- Supports one side of a 19-inch unit in a test machine's rack while the unit slides in from the front, and afterwards. Each unit rests on a pair.
- Needed: 480 a year, four in each machine.
- Widths are from the rack's centre line, depths from the front face of its uprights, heights from the floor plate.
- The rack's steel side sheets have their inner faces 249 mm from the centre line. They run from 2 to 430 mm deep, with windows from 90 to 370 mm deep, 110 to 220 and 300 to 450 mm up.
- Both units have bodies 430 mm wide. A computer of 14 kg, 430 mm deep, has its underside at 33.5 mm. A tester of 12 kg, 400 mm deep, has its underside at 237.25 mm.
- The side sheets' feet and their screws take up the lowest 5 mm above the floor plate.
- Indoor use at 20 to 26 °C.

A unit's side is 249 - 215 = 34 mm away from the rack's side sheet, so the rail has to bridge that gap and still reach under the unit. A plain angle does it, laser cut from 2 mm DC01 and bent once.

- **Shelf, 60 mm wide:** 34 mm spans the gap and 26 mm lies under the unit.
- **Length, 380 mm:** it fits between the upright and the rear end of the side sheet, and carries most of either unit's depth.
- **Leg, 26 mm, pointing down:** it gives a flat face for spot welds to the side sheet. Beside the tester, its top 17 mm lie above the window. Under the computer it ends 7.5 mm above the floor plate, clear of the feet and screws.
- **Strength:** half the computer is 69 N. Even at the shelf's tip, this gives 69 x 60 / (380 x 2² / 6) = 16 MPa at the bend.

The angle has no hand. Turned end for end it fits the other side, so one part serves all four places.

The part in CadQuery (millimetres):

```python
"""Rack rail. Spot-welded to a side sheet; a unit slides in on it.

x runs from the side sheet's inner face toward the unit, y along the rail from its middle,
which stands 212 mm deep in the rack, and z up from the shelf's top, where the unit rests.
"""

import cadquery as cq

STOUT = 2
RACK_RAIL_W = 60

# The section of a bent sheet: the inside radius is STOUT.
result = (
    cq.Workplane("XZ")
    .polyline([
        (0, -26),
        (0, 0),
        (RACK_RAIL_W, 0),
        (RACK_RAIL_W, -STOUT),
        (STOUT, -STOUT),
        (STOUT, -26),
    ])
    .close()
    .extrude(380 / 2, both=True)
    .edges(cq.selectors.NearestToPointSelector((STOUT, 0, -STOUT)))
    .fillet(STOUT)
    .edges(cq.selectors.NearestToPointSelector((0, 0, 0)))
    .fillet(2 * STOUT)
)
```
